- This cap joins a pipe to one port of a three-way ball valve and holds a ball seat. Lengths run along the port's axis from the ball's centre.
- Pipe: ISO 228 G3 female port, clear way 64 mm. The pipes carry the whole 23 kg unit.
- Body: thread M116 × 2 from 65 to 79 mm, flat end face at 80.5 mm, at least 129 mm across. A recess in that face, 123 mm across and 1.2 mm deep, takes a PTFE gasket 1.5 mm thick.
- Seat: a PTFE ring 81.9 mm across, whose O-ring bears on a floor at 50 mm.
- The next port's cap comes in at 90°, so stay on your side of the 45° plane through the ball's centre.
- Outer end: at most 140 mm.
- Water, oil or air at 40 bar, 0 to 100 °C; the room is hosed down.
- 9,000 a year.

The cap has to hold 40 bar, a pipe and a seat at once. I cast it in 316 stainless, then machine the threads, seat pocket and sealing face.

The 132 mm flange lands on the body metal to metal. That fixes the gasket at 1.2 mm, however hard the fitter pulls.

Pressure over the 123 mm recess pushes with 4 × π/4 × 123² = 47.5 kN. The neck behind the thread, 102 to 113 mm across, has 1,857 mm² and sees 26 MPa.

Between nose and thread I core a ring-shaped pocket 7 mm wide. Without it the casting would be 26 mm thick there.

The nose is 88 mm across and leaves 3 mm round the seat. Its rim is chamfered 2.2 mm; square rims of two neighbouring caps would collide.

A 97 mm hexagon takes the spanner. It leaves 4.3 mm outside the pipe thread's relief, so hoop stress is 4 × 88.5 / (2 × 4.3) = 41 MPa.

The model, in FreeCAD:

```python
"""Port cap. Its flange lands on the body, metal to metal, which fixes the squeeze of gasket and seat."""

import FreeCAD as App
import Part
from FreeCAD import Vector
from math import cos, radians, sin, sqrt, tan

FLANGE_D = 132
BORE = 64
BODY_FACE = 80.5
CAP_THREAD = 116
CAP_THREAD_END = 65
RELIEF_W = 4
GASKET_T = 1.5
SEAT_D = 82
SEAT_BACK = 50
SEAT_RIM = 43
SEAT_CHAMFER = 2.2
NOSE_D = 88
FLANGE_FACE, PORT_FACE, PORT_FLOOR, HEX_AF, HEX_CORNERS = 89, 117, 86, 97, 108
G3_D = 87.88  # ISO 228 G3
Z_AXIS = Vector(0, 0, 1)


def polar(r, angle):
    return r * cos(radians(angle)), r * sin(radians(angle))


def figure(points):
    """A face through corners (r, z) or (r, z, radius)."""
    corners = [Vector(p[0], 0, p[1]) for p in points]
    arcs, ends = [], []
    for i, p in enumerate(points):
        corner = corners[i]
        if len(p) == 2:
            arcs.append(None)
            ends.append((corner, corner))
            continue
        radius = p[2]
        back = (corners[i - 1] - corner).normalize()
        ahead = (corners[(i + 1) % len(corners)] - corner).normalize()
        half = back.getAngle(ahead) / 2
        start = corner + back * (radius / tan(half))
        end = corner + ahead * (radius / tan(half))
        middle = corner + (back + ahead).normalize() * (radius / sin(half) - radius)
        arcs.append(Part.Arc(start, middle, end).toShape())
        ends.append((start, end))
    edges = []
    for i, arc in enumerate(arcs):
        if arc:
            edges.append(arc)
        edges.append(Part.LineSegment(ends[i][1], ends[(i + 1) % len(ends)][0]).toShape())
    return Part.Face(Part.Wire(edges))


def turned(points):
    """Feature: a half section (r, z) revolved about z."""
    return figure(points).revolve(Vector(0, 0, 0), Z_AXIS, 360)


def rod(d, z0, z1):
    """Feature: a round boss from z0 to z1."""
    return Part.makeCylinder(d / 2, z1 - z0, Vector(0, 0, z0))


def hexagon(af, z0, z1):
    corners = [Vector(*polar(af / sqrt(3), a), z0) for a in range(0, 360, 60)]
    return Part.Face(Part.makePolygon(corners + corners[:1])).extrude(Vector(0, 0, z1 - z0))


def groove(floor_d, z0, width):
    return turned([(floor_d / 2, z0), (floor_d / 2 + 6, z0), (floor_d / 2 + 6, z0 + width), (floor_d / 2, z0 + width)])


def nose_corner():
    """The rim round a seat is chamfered to clear its neighbours."""
    return [(NOSE_D / 2 - SEAT_CHAMFER, SEAT_RIM), (NOSE_D / 2, SEAT_RIM + SEAT_CHAMFER)]


def port_cap_casting():
    # the cylinder's seam is turned away from the hexagon's corners
    head = hexagon(HEX_AF, FLANGE_FACE, PORT_FACE).common(rod(HEX_CORNERS, 0, PORT_FACE + 1).rotated(Vector(0, 0, 0), Z_AXIS, 30))
    body = turned([(0, SEAT_RIM), *nose_corner(), (NOSE_D / 2, BODY_FACE - 2.5, 2), (CAP_THREAD / 2 - 7, BODY_FACE - 2.5, 2), (CAP_THREAD / 2 - 7, CAP_THREAD_END + 1),
                   (CAP_THREAD / 2, CAP_THREAD_END + 1), (CAP_THREAD / 2, BODY_FACE), (FLANGE_D / 2, BODY_FACE), (FLANGE_D / 2, FLANGE_FACE, 1), (0, FLANGE_FACE)])
    cap = body.fuse(head).removeSplitter()
    # foot of the hexagon on the flange
    foot = [e for e in cap.Edges if abs(e.CenterOfMass.z - FLANGE_FACE) < 0.01 and e.Length < HEX_AF]
    cap = cap.makeFillet(1.5, foot)
    return cap.cut(rod(BORE, 0, PORT_FACE))


CAP_RELIEF = BODY_FACE - GASKET_T - RELIEF_W
HEX_CHAMFER = [(HEX_AF / 2 - 0.5, PORT_FACE), (HEX_CORNERS / 2 + 1, PORT_FACE - 3.5)]

p = port_cap_casting()
p = p.cut(turned([*HEX_CHAMFER, (HEX_CORNERS / 2 + 1, PORT_FACE)]))
p = p.cut(rod(SEAT_D, 0, SEAT_BACK))
p = p.cut(groove(CAP_THREAD - 3, CAP_RELIEF, RELIEF_W))
p = p.cut(rod(G3_D, PORT_FLOOR, PORT_FACE))
p = p.cut(Part.makeCone((G3_D - 1) / 2, (G3_D + 1) / 2, 1, Vector(0, 0, PORT_FACE - 1)))
p = p.cut(rod(G3_D + 0.6, PORT_FLOOR, PORT_FLOOR + RELIEF_W))

result = p.removeSplitter()
Part.show(result)
```
